Hide the springs and magnet of a vibrating bowl drive, and keep fingers out.

Datum: the drive's axis and the underside of its round iron foot; angles counter-clockwise. The foot is 194 mm across up to z 27, then 191.9 mm up to z 49, with M4 threads in that upper part at z 43, at 42°, 162° and 282°. A cable gland, 17 mm across, sticks out at 200°, z 36, and is fitted before the cover comes down from above. The springs move within radius 85. The bowl's underside is at z 163, 207 mm across, and must not touch. Close the drive at least up to z 150.

If your cover has a joint, a strap inside can close it, welded to the cover on one side of the joint and with an M4 thread on the other, at 282°, z 143. It is the most visible part of the machine. Five a year.

A tube of this size would have to be bought and turned down. A strip of 1 mm stainless, laser-cut flat with all its holes and then rolled, costs less at five a year and takes a polish.

Rolled to 192 mm inside, it slips over the foot's upper part, stands on the shoulder and ends flush with the 194 mm below. It is 128 mm high and stops at z 155, which covers the springs and leaves 8 mm to the bowl.

The ends leave a 1 mm gap at 276°, close to the screws at 282°, where the strap can bridge it. Three 4.5 mm holes take the foot's screws and a fourth the strap's. A notch 20 mm wide, open at the bottom and reaching z 46, lets the cover pass down over the gland.

The part in FreeCAD (millimetres):

```python
"""Drive cover."""

import FreeCAD as App
import Part
from FreeCAD import Vector
from math import cos, radians, sin

CLEARANCE = {3: 3.4, 4: 4.5, 5: 5.5, 6: 6.6, 8: 9}
MASS_D = 194
MASS_RIM = 27
COVER_T = 1
COVER_TOP = 155
COVER_SEAM = 276
COVER_R, COVER_GAP = MASS_D / 2 - COVER_T, 0.3  # half the gap, in degrees
LEAD_Z = 36
COVER_SCREWS, COVER_SCREW_Z, STRAP_Z, LEAD_ANGLE = (282, 42, 162), 43, 143, 200


def polar(r, angle, z=0):
    return Vector(r * cos(radians(angle)), r * sin(radians(angle)), z)


def radial(r, angles, z, d, depth):
    return [Part.makeCylinder(d / 2, depth, polar(r, angle, z), polar(-1, angle)) for angle in angles]


def arc_wall(r, t, start, end, z0, z1):
    middle = (start + end) / 2
    a, b = polar(r, start, z0), polar(r + t, start, z0)
    c, d = polar(r + t, end, z0), polar(r, end, z0)
    profile = Part.Wire([
        Part.makeLine(a, b),
        Part.Arc(b, polar(r + t, middle, z0), c).toShape(),
        Part.makeLine(c, d),
        Part.Arc(d, polar(r, middle, z0), a).toShape(),
    ])
    return Part.Face(profile).extrude(Vector(0, 0, z1 - z0))


cover = arc_wall(COVER_R, COVER_T, COVER_SEAM + COVER_GAP, COVER_SEAM + 360 - COVER_GAP, MASS_RIM, COVER_TOP)
cover = cover.cut(arc_wall(COVER_R - 1, 3, LEAD_ANGLE - 6, LEAD_ANGLE + 6, MASS_RIM, LEAD_Z + 10))  # passes over the gland
holes = radial(COVER_R + 2, COVER_SCREWS, COVER_SCREW_Z, CLEARANCE[4], 4)
holes += radial(COVER_R + 2, COVER_SCREWS[:1], STRAP_Z, CLEARANCE[4], 4)
for hole in holes:
    cover = cover.cut(hole)

result = cover.removeSplitter()
Part.show(result)
```
